Between the two legs on each side of a spraying drone, a cross member carries half of a tank and battery that weigh 29 kg when full, with landings of 3 g. From its middle, the legs' axes cross its own at 188.3 mm to either side; they are 16 mm aluminium tubes that lean 18.3° toward each other at the top, and it is welded to them. Two tabs, 30 mm wide, are welded on top at 120 mm to either side and take the load 43 mm from its axis, the finished frame is heat treated and powder coated, and 600 are needed a year.

Each tab brings 29 × 9.81 × 3 / 4 = 213 N. Taken as simply supported, the member bends with 213 N × 68.3 mm = 14.6 N m. The tabs also twist it, with 213 N × 43 mm = 9.2 N m at each end.

A tube suits bending and twist together. At 14 mm with a 3 mm wall it sees 61 MPa of bending and 19 MPa of shear, which 6061 aged after welding should carry. It is also 2 mm thinner than the legs, so the weld can run round the joint on the leg's surface.

The piece is sawn from stock tube. Both ends are notched to 16.1 mm at the legs' 18.3° lean, so they sit close against the legs for welding. Once both ends are welded the tube is shut, so a 3 mm hole at mid-length lets the hot air out.

CAD program (FreeCAD, mm):

```python
"""Rung, from its middle. X runs along it, and Z points up in the plane of the two legs, which leans 19.5° from upright; the tabs lie level."""

import math
import FreeCAD as App
import Part
from FreeCAD import Vector

ARM_Z = 552
FRAME_HALF = 22  # half the height inside the drone's centre frame, which the legs hang from
BOTTOM_T = 2.5
LEG_D = 16
LEG_SPLAY = 19.5
SOCKET_DROP = 14.5
HIP_X, HIP_Y, FOOT_Y = 124, 108, 285
HIP_Z = ARM_Z - FRAME_HALF - BOTTOM_T - SOCKET_DROP
FOOT_X = HIP_X + (HIP_Z - LEG_D / 2) * math.tan(math.radians(LEG_SPLAY))
RUNG_D, RUNG_WALL = 14, 3
TAB_T = 6
TANK_Z = 415
WING_Z = -118
RUNG_Z = TANK_Z + WING_Z - TAB_T - RUNG_D / 2  # the tank lies flat on the tabs
RUNG_SHARE = (HIP_Z - RUNG_Z) / (HIP_Z - LEG_D / 2)
RUNG_Y = HIP_Y + (FOOT_Y - HIP_Y) * RUNG_SHARE
RUNG_COPE = math.degrees(math.atan2(FOOT_Y - HIP_Y, math.hypot(FOOT_X - HIP_X, HIP_Z - LEG_D / 2)))
X = Vector(1, 0, 0)
Z = Vector(0, 0, 1)


def sin(angle):
    return math.sin(math.radians(angle))


def cos(angle):
    return math.cos(math.radians(angle))


def rod(d, start, end):
    return Part.makeCylinder(d / 2, (end - start).Length, start, end - start)


COPE_D, RUNG_HALF = LEG_D + 0.1, RUNG_Y - 4

rung = rod(RUNG_D, X * -RUNG_HALF, X * RUNG_HALF)
rung = rung.cut(rod(RUNG_D - 2 * RUNG_WALL, X * -RUNG_HALF, X * RUNG_HALF))
for side in (-1, 1):
    middle = X * (side * RUNG_Y)
    leg = Vector(-sin(RUNG_COPE), 0, side * cos(RUNG_COPE))
    rung = rung.cut(rod(COPE_D, middle - leg * 20, middle + leg * 20))
RUNG_VENT = rod(3, Z * (-RUNG_D / 2 - 1), Z * (-RUNG_D / 2 + 4))
rung = rung.cut(RUNG_VENT)

result = rung.removeSplitter()
Part.show(result)
```
